Between the body and head of a hospital robot there's a visible neck, 300 mm tall, and you're designing its cover. It also carries the head: four tie rods inside pull head and body together and press on its ends.

Both ends meet a flat face with a low rim that centres the neck from inside. The rims measure 136.7 × 84.7 mm with 25.35 mm corners and stand 4 mm high. At the lower end the face is flat over 146.7 × 94.7 mm and then rounds off, and the neck should not overhang the flat. From the centre, the rods stand at (±50, ±20), a 63 mm mist pipe runs up the middle, and a camera lead passes at (−50, 0).

Someone may lean on the head with 90 N, 340 mm above the lower end. It is wiped with disinfectant. White, without a seam; 200 a year.

The section is the same from end to end, so the neck is a length of white extruded ABS duct, cut square. A moulding 300 mm deep would need draft and a costly tool; a rolled sheet would show a seam. A year's need is only 60 m, but an extrusion die is simple.

Inside it measures 138 × 86 mm with 26 mm corners, 0.65 mm clear of the rims all round. The wall is 2.5 mm, so the outside is 143 × 91 mm and stays 1.85 mm inside the edge of the lower face's flat.

An extrusion needs that gap: a duct this wide varies by about 1 mm either way. With a gap of only 0.15 mm, a length 1 mm under size would be 0.7 mm too small for the rims. Here a duct 1 mm under size still goes on, and one 1 mm over size sits at most 1.15 mm off centre, still on the flat.

That wall is ample. Leaning on the head gives 90 × 0.34 = 31 N m, and in its weaker direction the section has about 30,600 mm³, so the stress is 1 MPa. The ends only rest on their faces, so the rods must press at least as hard to keep them shut: over the section's 1,030 mm² that takes about 1,050 N, or 265 N a rod. Together that makes 2 MPa, still little for ABS. The closed shape also stays stiff in twist. There are no holes; rods, pipe and lead all pass inside.

CAD program (CadQuery, mm):

```python
"""Neck."""

import cadquery as cq

WALL = 2.5  # the duct's wall
NECK_W = 143  # 138 inside: a duct 1 mm under size still goes over the rims
NECK_L = 91
NECK_R = 28.5
COLLAR_Z = 910
HEAD_Z = 1210


def oblong(w, l, r, h, grow=0):
    return (
        cq.Workplane("XY")
        .rect(w + 2 * grow, l + 2 * grow)
        .extrude(h)
        .edges("|Z")
        .fillet(r + grow)
    )


neck = oblong(NECK_W, NECK_L, NECK_R, HEAD_Z - COLLAR_Z)
neck = neck.cut(oblong(NECK_W, NECK_L, NECK_R, HEAD_Z - COLLAR_Z, grow=-WALL))

result = neck
```
